Where the narrow nose of a track carriage meets its side beam, a hand could reach in to the rack. Close that corner. Measure x forward from the beam's front face, y from the track's centreline and z down from the deck's top.

1. Screen the nose's side, which lies at y = 225, from the corner to at least x = 140, between z = 10 and 70.
2. Cover the beam's front from y = 270 to 330, down to z = 80.
3. The deck has two M6 threads at x = −17, y = 282 and 318.
4. The rack's tooth tips run at y = 251, between z = 42 and 81. The guard must never touch them, even when a hand pushes it inward.
5. A cast lug on the nose ends at y = 256, from x = 100 to 130, z = 11 to 26.
6. A guide block of the same carriage lies below z = 136.
7. Coolant mist and chips; 200 a year.

I fold the guard from one piece of 2.28 mm DC01 sheet with three bends. A 32 mm tab lies on the deck under the two screws, a front plate hangs from it 1 mm clear of the beam, and a wing turns forward along the nose, with a lid folded inward from its top edge. Sheet needs no tool of its own at this volume, and powder coating covers it.

The wing's middle plane is at y = 258, which leaves 5.9 mm to the rack's teeth. It stands out 147 mm from the front plate and would bend under a hand, but after 1 mm it meets the cast rest near its free end. That is why the sheet can stay thin. The rest backs only the wing's upper part, so a hard push on the lower edge has to be tested.

The wing covers z = 7 to 75 and ends at x = 149. The front plate goes down to z = 90, 46 mm above the guide block. It also has four 5 mm holes.

The lid closes the corner from above. Without it, a slot 32 mm wide and 100 mm long stays open between the nose and the wing, and fingers reach the rack's teeth through it, 42 mm below the deck's top. The lid runs from x = 7 to 149 and in to y = 229. It can't start nearer the corner, as the wing is curved up to x = 5.6. That leaves under 8 mm to the deck's front and under 5 mm to the nose, too narrow for a finger to reach the teeth. Its bend rises from the wing's top edge, so the wing needs no relief cut at the corner and keeps its height there. With its top at z = 2 the lid stays below the deck's top and clears the cast lug by 6.7 mm.

The part in CadQuery (millimetres):

```python
"""Far end guard. Here the beam's front face is at x = 445 and the deck's top at z = 356, with z upward; y is as in the brief."""

import cadquery as cq

CLEAR = {6: 6.6, 8: 9, 10: 11}  # ISO 273, medium
DECK_Z = 356
BEAM_HALF_L = 445
GUARD_T, GUARD_R = 2.28, 2.28
GUARD_Y, GUARD_OUT, GUARD_Z, GUARD_SIDE_Z, GUARD_TAB, GUARD_END = 258, 334, 266, (281, 349), 32, 594
GUARD_CORNER, GUARD_HOLE, GUARD_HOLES = 8, 5, [(y, z) for y in (278, 320) for z in (288, 318)]
GUARD_SCREW_X, GUARD_SCREW_Y = 428, (282, 318)
GUARD_LID_X, GUARD_LID_Y, GUARD_LID_Z = 452, 229, 354  # rear end, clear of the corner's bend; free edge; top
GUARD_X = BEAM_HALF_L + 1 + GUARD_T / 2


def bent_sheet(plane, leg_x, leg_y, length):
    """A sheet bent with inside radius GUARD_R; its middle lines meet at the plane's origin and run along its x and y."""
    h = GUARD_T / 2
    bend = h + GUARD_R
    return (
        cq.Workplane(plane)
        .moveTo(leg_x, -h)
        .lineTo(leg_x, h)
        .lineTo(bend, h)
        .tangentArcPoint((h, bend), relative=False)
        .lineTo(h, leg_y)
        .lineTo(-h, leg_y)
        .lineTo(-h, bend)
        .tangentArcPoint((bend, -h), relative=False)
        .close()
        .extrude(length)
    )


top_z = DECK_Z + GUARD_T / 2
top = bent_sheet(
    cq.Plane(origin=(GUARD_X, GUARD_OUT, top_z), xDir=(-1, 0, 0), normal=(0, -1, 0)),
    GUARD_TAB,
    top_z - GUARD_Z,
    GUARD_OUT - GUARD_Y - GUARD_CORNER,
)

side = bent_sheet(
    cq.Plane(origin=(GUARD_X, GUARD_Y, GUARD_SIDE_Z[0]), xDir=(1, 0, 0), normal=(0, 0, 1)),
    GUARD_END - GUARD_X,
    GUARD_CORNER,
    GUARD_SIDE_Z[1] - GUARD_SIDE_Z[0],
)

# the lid keeps fingers off the rack
lid_z = GUARD_LID_Z - GUARD_T / 2
lid = bent_sheet(
    cq.Plane(origin=(GUARD_LID_X, GUARD_Y, lid_z), xDir=(0, -1, 0), normal=(1, 0, 0)),
    GUARD_Y - GUARD_LID_Y,
    lid_z - GUARD_SIDE_Z[1],
    GUARD_END - GUARD_LID_X,
)

screw_holes = (
    cq.Workplane("XY", origin=(0, 0, DECK_Z))
    .pushPoints([(GUARD_SCREW_X, y) for y in GUARD_SCREW_Y])
    .circle(CLEAR[6] / 2)
    .extrude(GUARD_T)
)
front_holes = (
    cq.Workplane("YZ", origin=(GUARD_X - GUARD_T, 0, 0))
    .pushPoints(GUARD_HOLES)
    .circle(GUARD_HOLE / 2)
    .extrude(2 * GUARD_T)
)

result = top.union(side).union(lid).cut(screw_holes).cut(front_holes)
```
